Design the piece that holds a leg's first servo against the robot's body wall. Datum: middle of the face on the wall, x level along the wall, y up.

The wall is 3 mm sheet with 2.4 mm holes at (±8, ±8). Beside them are a 3.2 mm round hole at one of (±8, 0) and a 3.8 x 3.2 slot, long in x, at the other. Screws can come only from the wall's far side.

The servo is 32 mm thick in y, centred, with its side face toward the wall. Its top and bottom faces have M2 clearance holes at x = ±8, 2.5 mm in from that side, with captive nuts inside. Raised panels on both faces, up to 2.5 mm high, begin 6.6 mm in from that side.

The leg tips the mount with up to 2.1 N·m about x, and the servo adds 1.5 N·m about y. Indoor use; 20 a year.

A channel does this: a base on the wall, and tabs that straddle the servo. At 20 a year it is sintered in PA12, lying on its back.

- The base is 25 x 38 x 3 mm. Its four 3 mm holes take M2 inserts 3 mm long, since the screws come from behind the wall. Rows 16 mm apart turn 2.1 N·m into 131 N, about 65 N a screw. The servo's 1.5 N·m adds 94 N across the columns, also 16 mm apart, or 47 N a screw. The worst corner thus pulls with about 112 N, which is 4 MPa of shear in the PA12 round its insert, and holds.
- Two pegs, 3 mm in diameter and 2.5 long, fill the wall's hole and slot, so that the screws only clamp.
- The tabs stand 32.3 mm apart for the 32 mm servo, with a sloped lead-in at their mouth. They are 2.85 thick and rounded to R4 about each screw. Heads sink 1.5, which leaves 1.35 under them. The tabs rise 6.5 from the base, 0.1 short of the servo's panels, so file down any that sinters taller.
- An 8 mm hole goes through the middle.

The part in CadQuery (millimetres):

```python
"""Hip mount."""

import math

import cadquery as cq

M2_HOLE = 2.3
M2_SINK = 4.4
INSERT_D = 3  # heat-set, M2
PEG_D = 3
PEG_L = 2.5
LEAD_IN = 0.4
GRID = 8  # servos, brackets and plates share one grid of holes
SQUARE = [(a * GRID, b * GRID) for a in (1, -1) for b in (1, -1)]
CROSS = [(GRID, 0), (0, GRID), (-GRID, 0), (0, -GRID)]  # the pegs stand at the two on the x axis
CENTRE_HOLE = 8
SERVO_HALF = 16
FLANGE_EDGE = 2.5
CHANNEL_BASE, CHANNEL_HALF, TAB_R, TAB_WEB, TAB_PLAY, TAB_SINK, TAB_LEAD = 3, 12.5, 4, 2.5, 0.15, 1.5, 0.5
TAB_OUT = SERVO_HALF + CHANNEL_BASE
TAB_IN = SERVO_HALF + TAB_PLAY


def channel(half, tab_x):
    """The blank of a bracket: a base, and a round tab at each flange hole. The tabs straddle a servo."""
    hole_z = CHANNEL_BASE + FLANGE_EDGE
    holes = [(-tab_x, hole_z), (tab_x, hole_z)]
    web = CHANNEL_BASE + TAB_WEB - 0.5
    top = hole_z + TAB_R
    reach = math.sqrt(TAB_R**2 - (hole_z - web) ** 2)  # half the width of a tab where it meets the web

    blank = (
        cq.Workplane("XZ")
        .moveTo(-half, 0)
        .lineTo(half, 0)
        .lineTo(half, web)
        .lineTo(tab_x + reach, web)
        .threePointArc((tab_x, top), (tab_x - reach, web))
        .lineTo(reach - tab_x, web)
        .threePointArc((-tab_x, top), (-tab_x - reach, web))
        .lineTo(-half, web)
        .close()
        .extrude(TAB_OUT, both=True)
        .edges(cq.selectors.BoxSelector((-tab_x, -1, web - 0.1), (tab_x, 1, web + 0.1)))
        .fillet(1.5)
    )
    blank = blank.cut(
        cq.Workplane("XY", origin=(0, 0, CHANNEL_BASE)).box(4 * half, 2 * TAB_IN, 2 * TAB_R, centered=(True, True, False))
    )
    blank = blank.faces("<Z").edges("|X").chamfer(0.5)
    blank = blank.cut(cq.Workplane("XZ").pushPoints(holes).circle(M2_HOLE / 2).extrude(TAB_OUT, both=True))

    # lead-in
    wide = TAB_IN + TAB_LEAD
    narrow = wide - 2 * TAB_LEAD / math.tan(math.radians(60))
    blank = blank.cut(
        cq.Workplane("YZ")
        .polyline([(-wide, top), (wide, top), (narrow, top - 2 * TAB_LEAD), (-narrow, top - 2 * TAB_LEAD)])
        .close()
        .extrude(2 * half, both=True)
    )
    for y in (TAB_OUT, TAB_SINK - TAB_OUT):
        blank = blank.cut(
            cq.Workplane("XZ", origin=(0, y, 0)).pushPoints(holes).circle(M2_SINK / 2).extrude(TAB_SINK)
        )
    return blank


mount = channel(CHANNEL_HALF, GRID)
mount = mount.cut(cq.Workplane("XY").circle(CENTRE_HOLE / 2).extrude(CHANNEL_BASE))
mount = mount.cut(cq.Workplane("XY").pushPoints(SQUARE).circle(INSERT_D / 2).extrude(CHANNEL_BASE))

# pegs, with a lead-in at the tip
pegs = (
    cq.Workplane("XY")
    .pushPoints(CROSS[0::2])
    .circle(PEG_D / 2)
    .extrude(-PEG_L)
    .faces("<Z")
    .edges()
    .chamfer(LEAD_IN)
)

result = mount.union(pegs)
```
